This is the robot-side body of an air-locked tool changer, 28 mm high. Datum: the parting face and the axis.

Inside it holds a steel ball bushing (34.5 mm seat, 37.6 mm flange resting 7.5 mm up), a 38 mm piston above that, and a 55 mm cover whose seat is at 25.5 mm, with four M3 screws at radius 23.3.

At the face: two 8 mm pins at radius 40 (127 and 312°), a 15 mm connector at (0, -35) with a spare place at (0, 35), a 4.5 mm switch at (25, 31.5), and twelve air passages on a 6.5 mm pitch (seven at x = -26, y = 0 to ±19.5; at x = 26 the same without 0 and -6.5). A 5.3 mm rubber bushing, pressed 5 mm deep into the face, seals each passage. A radial M2.5 screw, 4.5 mm up, holds the connector by its cross hole, and a radial M3 set screw, 8 mm up, holds the switch. Each passage and both cylinder ends need an M5 port at the left or right side.

It hangs from M5 threads above at (±13, ±41), with a 4 mm adapter plate between, and is located by 5 mm dowels at (29, -29) and (-29, 29). Loads: 2,500 N through the bushing, 120 N m through the pins, 8 bar. Forty a year.

The body is a 99.5 mm disc of 6061, black anodised. Steel parts take the hard contacts, so the housing can be light.

The pull reaches it through the bushing's flange, which rests on the cylinder's floor. The lock air adds to it: at 8 bar it presses the piston down with 907 N, which the balls pass on to the same flange. After chamfers about 85 mm² bear, so 3,400 N in all gives 40 MPa, about a seventh of 6061-T6's yield strength, and the press fit isn't asked to hold the load.

Fourteen ports must fit at two sides. Milled pockets bring their faces in to 32 mm from the axis, so the fittings sit within the body. The ports lie in two staggered rows, 11 and 22.5 mm up, because a single row at 6.5 mm pitch would leave no room for fittings. The pockets stop 5 mm above the parting face, which stays a full circle.

Near the cover the bore opens to 39 mm, so the piston's seal, about 38.6 mm across, clears most of the lock port's hole at assembly. The hole's lowest 0.4 mm lies in the lead-in, where the seal already rubs, so the hole's rim in the bore must be deburred and rounded by 0.2 mm before the piston goes in. Bushing seat and cylinder are bored in one chucking, to H7 and H8, and stay in line. Pockets and holes follow on the mill.

CAD program (FreeCAD, mm):

```python
"""Fixed housing. z = 0 is the parting face."""

import math
import FreeCAD as App
import Part
from FreeCAD import Vector

EDGE = 0.3  # broken edges
LEAD = 0.5  # lead-in of seats and spigots
SEAL_LEAD = 1.2  # length of a lead-in that an O-ring passes, at under 30 degrees
DOWEL_PRESS = 0.02
DOWEL_D = 5
DOWEL_L = 20
PITCH = {2: 0.4, 2.5: 0.45, 3: 0.5, 4: 0.7, 5: 0.8, 6: 1, 16: 1, 40: 1}
POINT = math.tan(math.radians(31)) / 2  # a 118 degree drill point, per diameter
REAM_RUNOUT = 1  # the drill goes so much deeper than the reamer


class Bore:
    """A hole as a drawing calls it out."""

    def __init__(
        self,
        d,
        depth,  # of the drill's full diameter
        thread=0,  # tapped so deep
        reamed=False,
        flat=False,  # flat floor
        sink=0,  # diameter of a 90 degree countersink
        seat=(),  # counterbore: diameter, depth
    ):
        self.d = d
        self.depth = depth
        self.thread = thread
        self.reamed = reamed
        self.flat = flat
        self.sink = sink
        self.seat = seat

    @property
    def drill(self):
        if self.reamed:
            return round(self.d) - (0.2 if self.d < 13 else 0.25)
        return round(self.d - (PITCH[self.d] if self.thread else 0), 2)


def polar(r, angle):
    return r * math.cos(math.radians(angle)), r * math.sin(math.radians(angle))


def circle(r, *angles):
    return [polar(r, a) for a in angles]


CHANGER_D = 99.5
HALF_H = 28
FIXED_ADAPTER_T = 4
AIR_D = 2.5
FACE_CORD = 1
FACE_SEAL_DEPTH = 0.8
PORT = Bore(5, 7, thread=4.7, sink=5.4)  # M5 air port
FIXED_POCKET = (32, 25.5, 5)  # port pockets: floor from the axis, half width, shelf from the parting face
POCKET_R = 3.5
PORT_PITCH, PASSAGE_X = 6.5, 26
FIXED_ROWS = (22.5, 11)
PORTS = [(side, k) for side in (-1, 1) for k in range(-3, 4)]
LOCK_PORTS = [(1, 0), (1, -1)]  # lock, unlock
PASSAGES = [p for p in PORTS if p not in LOCK_PORTS]
LOCK_HOLE = Bore(2, 15)  # the piston's seal stops short of each
PORT_SEAL_SEAT = (5, 5)
FIXED_WAYS = [(Bore(AIR_D, z, seat=PORT_SEAL_SEAT), row) for row, z in enumerate(FIXED_ROWS)]
HALF_SCREWS = [(x, y) for x in (-13, 13) for y in (-41, 41)]
HALF_DOWELS = [(29, -29), (-29, 29)]
HALF_SCREW_SEAT = 10
HALF_SCREW_HOLE = Bore(5.5, HALF_H + 0.5, seat=(9.5, HALF_SCREW_SEAT))
DOWEL_IN = (DOWEL_L - FIXED_ADAPTER_T) / 2
DOWEL_HOLE = Bore(DOWEL_D - DOWEL_PRESS, DOWEL_IN + 0.5, reamed=True, sink=5.6)
INSERT_D, INSERT_H, INSERT_Y = 15, 14, 35  # 16-pole inserts
INSERT_PLACES = [(0, -INSERT_Y), (0, INSERT_Y)]  # the rear place stays empty
INSERT_SINK = 0.2  # under the parting face, so the halves meet before the inserts do
INSERT_HOLE = Bore(12, HALF_H + 0.5, seat=(INSERT_D, INSERT_SINK + INSERT_H))
CLAMP_Z = 4.5
CLAMP_HOLE = Bore(2.5, 10, thread=8.5, seat=(5.2, 3.2))
SET_THREAD = Bore(3, 9.3, thread=8.3)
SWITCH_AT = (25, 31.5)
SWITCH_D = 4.5
SWITCH_SCREW_Z = 8
SWITCH_ANGLE = math.degrees(math.atan2(SWITCH_AT[1], SWITCH_AT[0]))
SWITCH_HOLE = Bore(SWITCH_D + 0.1, HALF_H + 0.5, sink=5.2)
CYLINDER_D = 38
CYLINDER_FLOOR = 7.5
BUSHING_SEAT_D = 34.5
COVER_D = 55
COVER_RECESS = 2.5
COVER_Z = HALF_H - COVER_RECESS
COVER_SEAL_D = CYLINDER_D + 2 * LEAD  # the cylinder is relieved to this size round the lock port, so the piston's seal clears all but the hole's lowest edge
COVER_GLAND_D = COVER_SEAL_D + 2 * FACE_CORD + 0.4
COVER_SCREWS = circle(23.3, 45, 135, 225, 315)
COVER_THREAD = Bore(3, 8, thread=6.5, sink=3.4)
PIN_ANGLES = (127, 312)  # across the axis from each other, but 5 degrees out of line, so the halves couple one way only
PINS = circle(40, *PIN_ANGLES)  # the first is round, the second a diamond pin
PIN_D = 8
PIN_IN = 10
PIN_HOLE = Bore(PIN_D, PIN_IN + 0.5, reamed=True, sink=8.6)


def corners(points):
    """A turned outline (diameter, z) with its chamfers drawn in; a third number chamfers that square corner."""
    out = []
    for k, (d, z, *c) in enumerate(points):
        if not c:
            out.append((d, z))
            continue
        for near in (points[k - 1], points[(k + 1) % len(points)]):
            run = math.hypot((near[0] - d) / 2, near[1] - z)
            out.append((d + (near[0] - d) * c[0] / run, z + (near[1] - z) * c[0] / run))
    return out


def section(*points):
    """The half section of a turned piece, from its corners (diameter, z[, chamfer])."""
    outline = [Vector(d / 2, 0, z) for d, z in corners(points)]
    return Part.Face(Part.makePolygon(outline + outline[:1]))


def turned(*points):
    """A turned piece, from the corners of its half section."""
    return section(*points).revolve(Vector(0, 0, 0), Vector(0, 0, 1), 360)


def holes(shape, bore, places):
    """Cuts a bore at each place, against the place's z."""
    top = bore.seat[1] if bore.seat else 0
    if bore.seat:
        wall = [(bore.seat[0], 0), (bore.seat[0], -top), (bore.d, -top)]
    elif bore.sink:
        wall = [(bore.sink, 0), (bore.d, (bore.d - bore.sink) / 2)]
    else:
        wall = [(bore.d, 0)]
    end = bore.depth + REAM_RUNOUT * bore.reamed
    if bore.drill != bore.d:
        wall += [(d, -(bore.thread or bore.depth)) for d in (bore.d, bore.drill)]
    wall += [(bore.drill, -end), (0, -end - (0 if bore.flat else POINT * bore.drill))]
    tool = turned((0, 0), *wall)
    return shape.cut([tool.transformed(place.toMatrix()) for place in places])


def upward(points, z):
    """Places on a face that looks up."""
    return [App.Placement(Vector(x, y, z), App.Rotation()) for x, y in points]


def downward(points, z):
    """Places on a face that looks down."""
    return [App.Placement(Vector(x, y, z), App.Rotation(Vector(1, 0, 0), 180)) for x, y in points]


def outward(angle, r, z, aside=0):
    """A place on a face that looks away from the axis; its x is level and its y points up."""
    turn = App.Placement(Vector(0, 0, 0), App.Rotation(Vector(0, 0, 1), angle))
    face = App.Rotation(Vector(0, 1, 0), Vector(0, 0, 1), Vector(1, 0, 0))
    return turn * App.Placement(Vector(r, aside, z), face)


def port_place(port, pocket, rows):
    side, k = port
    return outward(90 - 90 * side, pocket[0], rows[k % 2], side * k * PORT_PITCH)


def passages(*rows):
    """Where the air of those rows of ports crosses the parting face."""
    return [(side * PASSAGE_X, k * PORT_PITCH) for side, k in PASSAGES if k % 2 in rows]


def port_pockets(shape, pocket, z_from, z_to):
    """Mills the left and right port pockets, from their shelf at z_from out through the face at z_to."""
    floor, half, _ = pocket
    length = CHANGER_D / 2
    for side in (-1, 1):
        x = floor if side > 0 else -floor - length
        cutter = Part.makeBox(length, 2 * half, 2 * (z_to - z_from), Vector(x, -half, z_from))
        cutter = cutter.makeFillet(POCKET_R, [e for e in cutter.Edges if e.BoundBox.XLength > 1])
        shape = shape.cut(cutter)
    return shape


def fixed_housing_outline():
    gland = COVER_Z - FACE_SEAL_DEPTH
    return [(BUSHING_SEAT_D, 0, EDGE), (CHANGER_D, 0, EDGE), (CHANGER_D, HALF_H, EDGE), (COVER_D + 0.2, HALF_H, EDGE), (COVER_D + 0.2, COVER_Z),
            (COVER_GLAND_D, COVER_Z), (COVER_GLAND_D, gland), (COVER_SEAL_D, gland), (COVER_SEAL_D, FIXED_ROWS[0]), (CYLINDER_D, FIXED_ROWS[0] - SEAL_LEAD),
            (CYLINDER_D, CYLINDER_FLOOR), (BUSHING_SEAT_D + 2 * LEAD, CYLINDER_FLOOR), (BUSHING_SEAT_D, CYLINDER_FLOOR - SEAL_LEAD)]


housing = turned(*fixed_housing_outline())
housing = port_pockets(housing, FIXED_POCKET, FIXED_POCKET[2], HALF_H)
housing = holes(housing, PORT, [port_place(p, FIXED_POCKET, FIXED_ROWS) for p in PORTS])
housing = holes(housing, LOCK_HOLE, [port_place(p, FIXED_POCKET, FIXED_ROWS) for p in LOCK_PORTS])
for bore, row in FIXED_WAYS:
    housing = holes(housing, bore, downward(passages(row), 0))
housing = holes(housing, HALF_SCREW_HOLE, downward(HALF_SCREWS, 0))
housing = holes(housing, INSERT_HOLE, downward(INSERT_PLACES, 0))
housing = holes(housing, PIN_HOLE, downward(PINS, 0))
housing = holes(housing, SWITCH_HOLE, upward([SWITCH_AT], HALF_H))
housing = holes(housing, DOWEL_HOLE, upward(HALF_DOWELS, HALF_H))
housing = holes(housing, COVER_THREAD, upward(COVER_SCREWS, COVER_Z))
housing = holes(housing, CLAMP_HOLE, [outward(-90, CHANGER_D / 2, CLAMP_Z)])
housing = holes(housing, SET_THREAD, [outward(SWITCH_ANGLE, CHANGER_D / 2, SWITCH_SCREW_Z)])

result = housing
Part.show(result)
```
